The power button of a bench instrument forms the right front corner of its housing. Sizes in mm: x back from the housing seam, y left from the middle seen from the front, z up from the bench.

- Fill y = -116 to the housing side at -170, between edges at z = 130.5 and 177.5. Follow a front bow of radius 550, foremost at x = -72 in the middle.
- The bezel behind is 3 thick, front face x = -16. Two guide sleeves at y = -133 and -159, z = 154, have 8.35 bores at x = -13, widening forward by 0.6° a side. They end at x = -48 and -41.
- Between them, at y = -146, is a switch: plunger tip x = -26.9, makes at 0.8, travel 4.
- A return spring round the plunger stands at x = -18: outside 10.5, bore 9.1, free length 22, 0.43 N/mm. Preload about 2.6 N.
- Travel 1.5, with the stops on the bezel.
- Mark it as the power button. Make 1,200 a year, wipeable with 70% ethanol.

A button this wide will often be pressed off centre, so it slides on two posts 26 mm apart instead of one. The posts taper with the sleeves and keep 0.35 mm of play on diameter. They end flush with the bezel's inner face at x = -13, where a washer screwed to each holds the button in.

A cross of ribs does three jobs. Its end at x = -26.9 just touches the plunger. Further forward, a wider rib seats the spring at x = -34, so the preload is (22 - 16) x 0.43 = 2.6 N. The cross also centres the spring from inside.

The rim stands at x = -17.5 and meets the bezel after 1.5 mm. That is past the 0.8 mm at which the switch makes and well short of its 4 mm limit, so a hard push lands on the bezel.

Injection moulding in PC-ABS V0 is to form the 3 mm shell, posts, ribs and a power symbol sunk 0.6 mm, all in one shot. The symbol is sunk square to the bow, 15° off the mould's pull along x, so with plain walls the sides nearer the middle of the housing would undercut by 0.6 x 142 / 550 = 0.15 mm. Its walls therefore slope by 18°, which leaves at least 3° of draft along x. Sunk along x with 3° walls it would release too, but the face falls back 4.8 mm across the ring, whose line would be 2 x 4.8 x tan 3° = 0.5 mm wider on one side than on the other.

The part in CadQuery (millimetres):

```python
"""Power button."""

from math import radians, sqrt, tan
import cadquery as cq

WIDTH = 340
NOSE, BOW_R, EDGE_R = 72, 550, 2.5
BROW_Z, CHIN_Z = 455, 100
WALL, DRAFT, FINE_DRAFT = 3, 1, 0.6
BEZEL_X, DOOR_X, GAP = -16, -17.5, 1
BAND_Z, BAND_H, DRAWER_W = 154, 45, 232
RING_Y, KEY_Y = 142, 146
SYMBOL_SLOPE = 18  # the bow leans 15 degrees off the mould's pull; 3 are left as draft
KEY_POSTS = 13
KEY_SEAT_X = -34
DOOR_PRESS = 2.2
SHEET = 2
LINER_X = -26.7
BUTTON_BAND = (DOOR_X, -(DRAWER_W / 2 + GAP + 30), 60)
PLUNGER_L = BEZEL_X - LINER_X - SHEET + DOOR_PRESS


def skin(inset):
    """The bowed front between its chin and brow, or the same so far inside."""
    depth, height = NOSE + 1, BROW_Z - CHIN_Z
    back = WIDTH / 2 - inset
    front = back - depth * tan(radians(DRAFT))
    bow = (
        cq.Workplane("XY", origin=(BOW_R - NOSE, 0, CHIN_Z))
        .circle(BOW_R - inset)
        .extrude(height)
    )
    body = (
        cq.Workplane("XY", origin=(0, 0, CHIN_Z))
        .polyline([(0, -back), (0, back), (-depth, front), (-depth, -front)])
        .close()
        .extrude(height)
        .intersect(bow)
    )
    if not inset:
        body = body.edges("|Z").edges("<X").fillet(EDGE_R)
    return body


def band_body(inset, x, y, w):
    zone = (
        cq.Workplane("ZY", origin=(x, y, BAND_Z))
        .rect(BAND_H - 2 * inset, w - 2 * inset)
        .extrude(NOSE + 1, taper=FINE_DRAFT)
    )
    return skin(inset).intersect(zone)


def bosses(x, lead):
    """Bosses for 4.2 screws, from under the heads to the skin, cored down to the wall."""
    places = [(0, -KEY_POSTS), (0, KEY_POSTS)]
    seat = cq.Workplane("ZY", origin=(x, -KEY_Y, BAND_Z)).pushPoints(places)
    core = cq.Workplane("ZY", origin=(x - lead, -KEY_Y, BAND_Z)).pushPoints(places)
    return (
        seat.circle(8 / 2).extrude(NOSE, taper=-FINE_DRAFT)
        .cut(core.circle(3.5 / 2).extrude(NOSE - lead, taper=FINE_DRAFT))
        .cut(seat.circle(4.4 / 2).extrude(lead))
        .intersect(skin(WALL - 1))
    )


def on_bow(y):
    """A place on the bowed face, z outward and y up."""
    out = cq.Vector(-sqrt(BOW_R**2 - y**2), y, 0)
    return cq.Plane(
        origin=cq.Vector(BOW_R - NOSE, 0, BAND_Z) + out,
        xDir=cq.Vector(0, 0, 1).cross(out),
        normal=out,
    )


def sunk(draw):
    """A sloped piece of the symbol, from 0.6 under the bow to 0.4 over it; draw gets the slope's offset from the size at the face."""
    place, slope = cq.Workplane(on_bow(-RING_Y)), tan(radians(SYMBOL_SLOPE))
    floor = draw(place.workplane(offset=-0.6), -0.6 * slope)
    return draw(floor.workplane(offset=1), 0.4 * slope).loft(ruled=True)


button = band_body(0, *BUTTON_BAND).cut(band_body(WALL, *BUTTON_BAND))

# a cross of ribs seats the spring and presses the switch
cross = cq.Workplane("YZ", origin=(-NOSE, -KEY_Y, BAND_Z))
plunger = NOSE + BEZEL_X - PLUNGER_L
ribs = (
    cross.rect(2.6, 14).extrude(NOSE + KEY_SEAT_X, taper=FINE_DRAFT)
    .union(cross.rect(2.6, 9).extrude(plunger, taper=FINE_DRAFT))
    .union(cross.rect(9, 2.6).extrude(plunger, taper=FINE_DRAFT))
    .intersect(band_body(WALL - 1, *BUTTON_BAND))
)
button = button.union(ribs).union(bosses(BEZEL_X + WALL, lead=3))

# the finger's ring and bar
ring = sunk(lambda p, s: p.circle(9 + s)).cut(sunk(lambda p, s: p.circle(7.4 - s)))
opening = sunk(lambda p, s: p.pushPoints([(0, 7)]).rect(5.5 - 2 * s, 6))
bar = sunk(lambda p, s: p.pushPoints([(0, 7)]).slot2D(9 + 2 * s, 1.8 + 2 * s, 90))
button = button.cut(ring.cut(opening)).cut(bar)

result = button
```
